Cooling air enters a vehicle's electrical tower through side vents, each with a slotted steel guard on the inside. Fine electrode dust must be held back at each one.

Requirements, measured from the guard's centre:
- Guard: flat, 86 mm wide, 250 mm high. Its slots fill a field 56 mm wide and 181 mm high.
- Two nuts, 9.2 mm across corners, stand on the guard 115 mm above and below the centre.
- All air through the slots must pass the filter, with at least 10 mm of overlap all round.
- Changed by hand, without tools, and cheap enough to throw away.
- No load except the air's pull, which presses it away from the guard.
- 600 a year for new vehicles, plus replacements.

A throwaway part should be one flat piece with no frame. The mat is 6 mm fine-dust filter fleece, ISO 16890 class ePM10 50% or better and alike on both faces, cut from the roll with a steel-rule die. The die costs little, and with 600 a year plus replacements it pays back against cutting by hand.

The main need rules out foam. Open foam this thin stops lint and coarse dust, but much of the fine electrode dust, of about 10 µm and less, goes through it to the electrics. Fleece of this class is rated to hold at least half of the dust up to 10 µm. It resists the air more than foam, so the tower's cooling is still to be tested with it.

The mat is 80 × 208 mm. That overlaps the slot field by 12 mm at the sides and 13.5 mm at the ends, so air can't slip round the edge easily. The same border is plain mat against plain steel, and gives hook-and-loop tape somewhere to hold against the air's pull.

At the ends the mat stops about 6 mm short of the nuts, so it lies flat. At the sides it stays 3 mm inside the guard. The corners have a 9 mm radius. The shape is symmetrical, so it can't be fitted the wrong way round.

The part in FreeCAD (millimetres):

```python
"""Vent filter, of fine-dust fleece: ISO 16890 ePM10 50% or better, alike on both faces."""

import FreeCAD as App
import Part
from FreeCAD import Vector

VENT_W, VENT_H, VENT_LAP, VENT_T = 62, 190, 9, 6

width = VENT_W + 2 * VENT_LAP
height = VENT_H + 2 * VENT_LAP

mat = Part.makeBox(width, height, VENT_T, Vector(-width / 2, -height / 2, 0))
corners = [e for e in mat.Edges if abs(e.CenterOfMass.z - VENT_T / 2) < 1e-6]
mat = mat.makeFillet(VENT_LAP, corners)

result = mat
Part.show(result)
```
